On a mobile machine, a removable mast leg is steadied sideways by a level stay of 20 mm square tube, and this part links the end of that stay to the leg. Taking the M6 thread in the leg's 25 mm wide edge as datum, the stay's centre line lies 22 mm lower and meets the part squarely from the side away from the leg; a socket must reach the screw from that same side. The thread is that of a rivet nut, whose flat head, 13 mm across, stands 1.5 mm proud of the edge and bears the part. Drag on the cutter pulls or pushes along the screw with about 220 N. The cart works in wet dust, and 600 pieces are needed a year.

The screw must stand clear of the stay, so the load bends the tab between the two.

A flat piece of 3 mm S235, laser cut, is enough. It is 25 mm wide, like the edge it faces across the rivet nut's head, and 45 mm long with 3 mm corners. The 7 mm hole gives an M6 screw some room to find its thread in a welded frame.

The hole is 12 mm above the top of the stay, which leaves space for a socket. At that lever, 220 N gives 2.6 N m on a section of 25 x 3 mm, or 70 MPa. The plate runs 3 mm past the underside of the stay, so there is a ledge for the weld there too. It is tumbled, welded to the stay and powder coated with the cart.

The part in build123d (millimetres):

```python
"""Stay tab."""

from build123d import *

CART_H = 905
POST_TUBE = (20, 20, 1.5, 2.5)
FRAME_TUBE = (50, 25, 1.2, 3)
MAST_BOLT_Z = 917
PLATE_T = 3
POST = POST_TUBE[0]
TUBE_W, TUBE_H = FRAME_TUBE[:2]


def panel(x0, x1, y0, y1, radius=0):
    with BuildSketch() as sketch:
        with Locations(((x0 + x1) / 2, (y0 + y1) / 2)):
            Rectangle(x1 - x0, y1 - y0)
        if radius:
            fillet(sketch.vertices(), radius)
    return sketch.sketch


with BuildPart() as tab:
    extrude(panel(-TUBE_H / 2, TUBE_H / 2, CART_H - POST - 3 - MAST_BOLT_Z, 10, 3), PLATE_T)
    Hole(7 / 2)

result = tab.part
```
